A stepper motor's rotor has four magnetic stacks in a row on one shaft. Where two stacks meet, their end segments have opposite polarity, and a spacer must keep the flux from crossing there instead of going through the stator.
- Shaft: 24.97 across, non-magnetic
- Segments on both sides: 67.8 across, tooth gaps down to 65, bore 25
- A comb is laid in the tooth gaps during bonding, and the teeth are then ground
- Air gap to the stator: 0.1
- Length available: up to 3 mm each
- Bonded on both faces
- 18,000 a year

The wanted path crosses the 0.1 mm air gap twice, 0.2 mm in all. A non-magnetic spacer 2 mm thick makes the short cut ten times longer, but it is also some six times wider: the segments face each other over about 2,800 mm², while the teeth of each overlap those of the stator on only about 440 mm². So the short cut resists just 1.6 times as much as the wanted path, and takes nearly 40% of the flux. The magnets can spare that: at 1.5 T in the air gap the teeth take 0.66 mWb and the spacer 0.42 mWb, 1.08 mWb in all, and each ring magnet, 60 x 25.2 mm in N35SH, gives over 2 mWb. I stop at 2 mm because more thickness would lengthen the motor to save flux that it can do without.

Aluminium 5052 sheet does this and bonds well. The part is a plain ring, pierced and blanked in one stroke, so bore and outside are true to each other.

The outside is 60 mm, 2.5 mm inside the roots of the teeth all round. The comb passes over it, and the grinding wheel never meets aluminium. The bore of 25.2 mm slides freely over the shaft; the spacer need not be centred closely, as it carries only pressure and adhesive between two flat faces.

The part in FreeCAD (millimetres):

```python
"""Stack spacer."""

import FreeCAD as App
import Part
from FreeCAD import Vector

SPACER = (60, 25.2, 2)  # outside, bore, thickness


def ring(outside, bore, thickness):
    washer = Part.makeCylinder(outside / 2, thickness)
    return washer.cut(Part.makeCylinder(bore / 2, thickness))


result = ring(*SPACER)
Part.show(result)
```
